- Hard stop for the large joints of a robot arm: a moving link strikes it if the control fails.
- Sits in a blind 40 H7 socket, 72 mm deep, in a cast aluminium boss 80 mm across.
- Carries a bought urethane buffer, 24 mm bore, 30 mm outside, 20 mm long, which must lie 46 to 66 mm out from the boss's face.
- Worst drive force: 19 kN sideways at the buffer's middle, without lasting bend.
- In an overrun at full speed the pin may bend, but the boss must not crack. A bent pin must come out from the open side.
- Coolant splash.
- 1,600 a year.

The pin has to be the weakest link, yet carry the drive's full force. That sets the neck. At 25 mm across, 19 kN acting 48 mm from the end of the cone gives 19,000 x 48 / 1,534 = 595 MPa, under the yield of tempered 42CrMo4. A 22 mm neck would see 870 MPa and bend in an ordinary stall.

The shank is much thicker, 40.06 mm, and pressed in over the full 72 mm, so the soft aluminium is loaded over a large area. An 8 mm cone from 36 to 25 mm joins the two. It meets the neck in an inside corner of 35 degrees, just where the stress is highest, and a sharp corner there could start a tear. So it is turned with a radius of 3 mm, and the neck folds and doesn't tear. The sum above leaves out the little metal that the radius adds. In an overrun the neck folds first and limits the force on the boss.

A plain round shank would seal the blind socket. With 1 mm still to go, the trapped air would be at about 70 bar and push back with almost 9 kN, and it could keep the pin from going home or push it back out. So the shank has a flat 0.5 mm deep along its full 72 mm, to let the air out. The pin is pressed in with the flat a quarter turn from the blow, so that the sides that carry the load stay whole. Once the pin is home, the flat's open end is sealed with liquid gasket, to keep coolant out of the socket.

The last 20 mm are turned to 24 mm for the buffer, which is glued on and rests against the small step. Since the socket is blind, an M10 thread in the free end takes a puller. Cold, the fit beside the flat can hold with 48 MPa x 8,400 mm² x 0.12 = 48 kN, which leaves even a class 12.9 screw (56 kN) little to spare for the skew of a bent pin. So the boss is first warmed to 100 °C, which halves the grip. The pin is turned from bar, its flat is milled, and it is blackened.

The part in FreeCAD (millimetres):

```python
"""Stop pin."""

import FreeCAD as App
import Part
from FreeCAD import Vector

PRESS = 0.02
PITCH = {3: 0.5, 4: 0.7, 5: 0.8, 6: 1, 8: 1.25, 10: 1.5, 12: 1.5, 16: 1.5, 32: 1.5}
STOP_D = 40
STOP_SOCKET = 72
STOP_FREE = 66
STOP_NECK, STOP_CONE = 25, (36, 8)
STOP_ROUND, STOP_VENT = 3, 0.5  # radius between cone and neck; depth of the flat that lets the air out of the socket
BUSH_BORE = 24
BUSH_LENGTH = 20


def rod(d, z0, z1):
    return Part.makeCylinder(d / 2, z1 - z0, Vector(0, 0, z0))


def half_section(points):
    """The face (radius, z) that is revolved into a round piece."""
    corners = [Vector(r, 0, z) for r, z in points]
    return Part.Face(Part.makePolygon(corners + corners[:1]))


def tap(shape, place, d, depth):
    """A metric thread; in a blind hole the core drill goes three pitches deeper."""
    core = round(d - PITCH[d] + 0.01, 1)
    hole = rod(d, -depth, 1).fuse(rod(core, -depth - 3 * PITCH[d], 0))
    return shape.cut(hole.translated(place))


def chamfered(points, corners, size):
    """The section with a chamfer at each of the corners named by number."""
    out = []
    for k, p in enumerate(points):
        if k not in corners:
            out.append(p)
            continue
        corner = Vector(p[0], p[1], 0)
        for q in (points[k - 1], points[(k + 1) % len(points)]):
            v = corner + (Vector(q[0], q[1], 0) - corner).normalize() * size
            out.append((v.x, v.y))
    return out


def turned(points):
    return half_section(points).revolve(Vector(0, 0, 0), Vector(0, 0, 1), 360)


STOP_SECTION = chamfered([(0, -STOP_SOCKET), (STOP_D / 2 + 1.5 * PRESS, -STOP_SOCKET), (STOP_D / 2 + 1.5 * PRESS, 0), (STOP_CONE[0] / 2, 0), (STOP_NECK / 2, STOP_CONE[1]),
                          (STOP_NECK / 2, STOP_FREE - BUSH_LENGTH), (BUSH_BORE / 2, STOP_FREE - BUSH_LENGTH), (BUSH_BORE / 2, STOP_FREE), (0, STOP_FREE)], (1, 2, 7), 1)


def make_stop_pin():
    pin = turned(STOP_SECTION)
    pin = pin.makeFillet(STOP_ROUND, [e for e in pin.Edges if abs(e.CenterOfMass.z - STOP_CONE[1]) < 1e-4])
    vent = Vector(STOP_D / 2 + 1.5 * PRESS - STOP_VENT, -12, -STOP_SOCKET - 12)  # pressed in a quarter turn from the blow
    pin = pin.cut(Part.makeBox(STOP_VENT + 1, 24, STOP_SOCKET + 24, vent))
    return tap(pin, Vector(0, 0, STOP_FREE), 10, 12)


result = make_stop_pin()
Part.show(result)
```
